- Upper half of a lamp's elbow. It carries the outer arm and turns on a fixed barrel below.
- Datum: elbow axis, at the top of the 0.5 mm washer between the two.
- The lower barrel is 17 mm across, with a 10 mm reamed bore, 5 mm deep. Its stop lug rises 2.5 mm from its face, on a 6.3 mm radius, 2.2 mm wide, 26° between end centres.
- Travel: 150° each way from straight; the lug then lies opposite the outer arm.
- A hollow M8 x 0.75 screw enters 6.9 mm from below. Its head presses disc springs against the lower barrel, round the bore; the spigot must end short of them.
- The arm, an 11 mm steel tube, is welded on at z = 9.25. A 4.2 mm flex comes up the axis and turns into it.
- The top is open for threading the flex, then closed by an M14 x 1 cap with a 5 mm plug.
- Load: 40 N at 215 mm, downward or against a stop.
- 20,000 a year.

Weldable S355 again suits a turned body that takes an arm. The barrel is 17 mm across and 18.5 mm high, with the arm at its middle. One spigot, 9.96 by 5.3 mm, fits the bore below with 0.04 mm of play.

The upper end is a 13 mm chamber, tapped M14 x 1 to 6.5 mm. With the cap off, a hook can lead the flex round into the 8 mm side hole. The edge that it turns on is rounded to 1.2 mm.

So much travel needs a stop slot that runs nearly all the way round, 2.5 mm wide and 2.2 mm deep. Only about 1.5 mm of steel is left between its ends. At a stop it takes 8.6 N m / 6.3 mm, nearly 1,400 N; I estimate 310 MPa against a yield of 345, the value for S355 bar over 16 mm thick. That holds, with a thin margin.

The threads are tapped after welding.

The part in CadQuery (millimetres):

```python
"""Elbow swivel."""

from math import cos, degrees, radians, sin
import cadquery as cq

ELBOW_TRAVEL = 300
FINE_PITCH = 1
BARREL_D, BARREL_PITCH, EDGE = 17, 19, 0.2
BEARING_D, PLAY, FLOOR = 10, 0.04, 5  # reamed through the lower barrel's floor; the play comes off the spigot
THRUST_T = 0.5
BARREL_L = BARREL_PITCH - THRUST_T
SPIGOT_D, SPIGOT_L = BEARING_D - PLAY, THRUST_T + FLOOR - 0.2  # it ends 0.2 above the springs, inside the bore
CAP_THREAD = 14
CAP_TAP = 6.5
CHAMBER_D = CAP_THREAD - FINE_PITCH  # room for the flex to turn each corner
SIDE_HOLE_D = 8
MOUTH_R = 1.2
SCREW_D = 8
SPIGOT_BORE, SPIGOT_TAP = 7.3, 8.5
LUG_R, LUG_W, LUG_H, LUG_ANGLE = 6.3, 2.2, 2.5, 26  # stop lug; angle between the centres of its ends
SLOT_W, SLOT_DEPTH = LUG_W + 0.3, LUG_H - THRUST_T + 0.2  # stop slot
SLOT_EXTRA = LUG_ANGLE - degrees((SLOT_W - LUG_W) / LUG_R)  # a slot spans its joint's travel and this


def arc_slot(radius, angle, width, depth):
    """Round-ended slot about the z axis, with its middle toward -x."""
    a = radians(180 - angle / 2)
    r = width / 2
    inner, outer = radius - r, radius + r
    tip_x = radius * cos(a) + r * sin(a)
    tip_y = radius * sin(a) - r * cos(a)
    return (
        cq.Workplane("XY")
        .moveTo(outer * cos(a), outer * sin(a))
        .threePointArc((-outer, 0), (outer * cos(a), -outer * sin(a)))
        .threePointArc((tip_x, -tip_y), (inner * cos(a), -inner * sin(a)))
        .threePointArc((-inner, 0), (inner * cos(a), inner * sin(a)))
        .threePointArc((tip_x, tip_y), (outer * cos(a), outer * sin(a)))
        .close()
        .extrude(depth)
    )


def side_hole():
    """Drilled from +x as far as the axis."""
    return (
        cq.Workplane("YZ", origin=(0, 0, BARREL_L / 2))
        .circle(SIDE_HOLE_D / 2)
        .extrude(BARREL_D)
    )


def barrel():
    """Stands on its joint face, with the wire hole toward +x; a cap closes the chamber on top."""
    return (
        cq.Workplane("XY")
        .circle(BARREL_D / 2)
        .extrude(BARREL_L)
        .edges("%CIRCLE")
        .chamfer(EDGE)
        .faces(">Z")
        .workplane()
        .hole(CHAMBER_D, BARREL_L - FLOOR)
        .faces(">Z")
        .workplane()
        .hole(CAP_THREAD, CAP_TAP)
    )


part = (
    barrel()
    .faces("<Z")
    .workplane()
    .circle(SPIGOT_D / 2)
    .extrude(SPIGOT_L)
    .faces("<Z")
    .workplane()
    .hole(SPIGOT_BORE)
)
part = (
    part.edges("%CIRCLE")
    .filter(lambda e: abs(2 * e.radius() - SPIGOT_BORE) < 0.01 and abs(e.Center().z - FLOOR) < 0.01)
    .fillet(MOUTH_R)
)
part = part.faces("<Z").workplane().hole(SCREW_D, SPIGOT_TAP)
part = part.cut(arc_slot(LUG_R, ELBOW_TRAVEL + SLOT_EXTRA, SLOT_W, SLOT_DEPTH))

result = part.cut(side_hole())
```
